Where two links of a welding robot join, a ring of screws lies in a shallow groove round the arm. This part covers the groove.
- The groove's floor is 142 mm across and 18 mm wide, between shoulders 145 mm across; at two of its three places in the arm, the shoulder away from the gap is only 144.4 mm across.
- Twelve M6 countersunk heads lie 0.3 mm below the floor; along one edge runs an open 0.5 mm gap.
- The cover ends flush with the shoulders and keeps dust, splashes and spatter off the screws.
- At two of its three places in the arm, the shoulder beyond the gap turns.
- A technician uncovers the screws and covers them again at each repair, without dismantling the arm.
- 1,500 a year.

To go on without dismantling the arm, the cover must pass over a 145 mm shoulder and then close on a 142 mm floor. An elastic ring does this with no fastener. I mould it in silicone, which stands heat and spatter better than common rubbers.

Its free inside diameter is 140.4 mm. On the floor it is stretched by 1.6 mm, about 1%, and that is its grip; over the shoulder it stretches 3%, easy by hand. The outside must come to 145 mm when fitted, flush with the 145 mm shoulders; it then stands 0.3 mm above a 144.4 mm one, a step that one band for all three places cannot avoid. So the free outside is 143.4 mm, for a wall of 1.5 mm. Moulded at 145 mm round the free inside, the wall would be 2.3 mm: the band would come to 146.6 mm on the floor and stand 0.8 mm proud of the 145 mm shoulders. At 17.7 mm wide it ends 0.3 mm short of the shoulder that may turn, so it narrows the gap without rubbing. A V notch in one edge, 4 mm wide and 2 mm deep, lets a blunt tool pick the band up without digging into the paint.

The model, in build123d:

```python
"""Shoulder band. It grips by being stretched: inside and outside both have their free size."""

from dataclasses import dataclass
from build123d import *

@dataclass(frozen=True)
class Seam:
    """Where two links meet: a neck over a spigot, a key in a slot, radial screws through both, a rubber band over their heads."""
    name: str
    d: float
    width: float
    neck: float
    bore: float
    play: float  # so little that the screws clamp the stiff neck on the spigot
    screw: int
    screw_length: int
    count: int  # enough to carry the joint's peak moment by friction
    row: float  # from the neck's root to the screws

    spigot_r = property(lambda seam: (seam.bore - seam.play) / 2)


LARGE = Seam("Shoulder", d=145, width=18, neck=142, bore=130, play=0.06, screw=6, screw_length=16, count=12, row=8)
BAND_STRETCH, BAND_PLAY = 1.6, 0.3
BAND_NOTCH = 4
BAND_NOTCH_DEPTH = 2


def half_section(points):
    with BuildSketch(Plane.XZ) as sketch:
        Polygon(*points, align=None)
    return sketch.sketch


def turn(*points, mode=Mode.ADD):
    """Revolves an outline of (radius, z) about z."""
    revolve(half_section(points), Axis.Z, mode=mode)


def ring(outside, inside, z0, z1, mode=Mode.ADD):
    turn((inside / 2, z0), (outside / 2, z0), (outside / 2, z1), (inside / 2, z1), mode=mode)


seam = LARGE

edge = seam.width - BAND_PLAY
with BuildPart() as part:
    ring(seam.d - BAND_STRETCH, seam.neck - BAND_STRETCH, 0, edge)
    if seam is LARGE:
        with BuildSketch(Plane.XZ):
            Polygon((-BAND_NOTCH / 2, edge), (0, edge - BAND_NOTCH_DEPTH), (BAND_NOTCH / 2, edge), align=None)
        extrude(amount=seam.d, mode=Mode.SUBTRACT)  # the band is picked up at this notch

result = part.part
```
